- Keeps a flat steering arm down on the square end of its shaft.
- The arm is 4 mm thick with a 14 mm square hole. The shaft's square ends 0.5 mm below the arm's upper face.
- An M6 screw goes into the shaft's end from above. Its head is 10.5 mm across on one shaft and 12 mm on the other.
- Steering torque passes through the square, not through this piece.
- Room: rods joined to the arm come as close as 33 mm to the shaft's axis at full lock.
- Outdoors, under a deck.
- Two per vehicle, ten vehicles a year.

The screw's head is smaller than the square hole, so without a washer it would pull down on nothing but the shaft. The washer has to reach past the square's corners, which lie on a circle of 19.8 mm.

I make it 38 mm in diameter. That leaves a ring about 9 mm wide on the arm outside the corners, and its 19 mm radius stays far from the rods. The hole is 6.6 mm for the M6 screw, and both head sizes cover it. Because the shaft stops 0.5 mm short, the 2 mm washer clamps the arm and does not bottom on the shaft.

It is laser-cut from S235 sheet, tumbled and zinc plated. For 20 pieces there is no reason to make a punch.

The part in FreeCAD (millimetres):

```python
"""Horn washer."""

import FreeCAD as App
import Part
from FreeCAD import Vector

CLEAR = {2: 2.4, 3: 3.4, 4: 4.5, 5: 5.5, 6: 6.6, 8: 9}
HORN_WASHER = (38, 2)

d = HORN_WASHER[0]
bore = CLEAR[6]
length = HORN_WASHER[1]

washer = Part.makeCylinder(d / 2, length)
result = washer.cut(Part.makeCylinder(bore / 2, length))
Part.show(result)
```
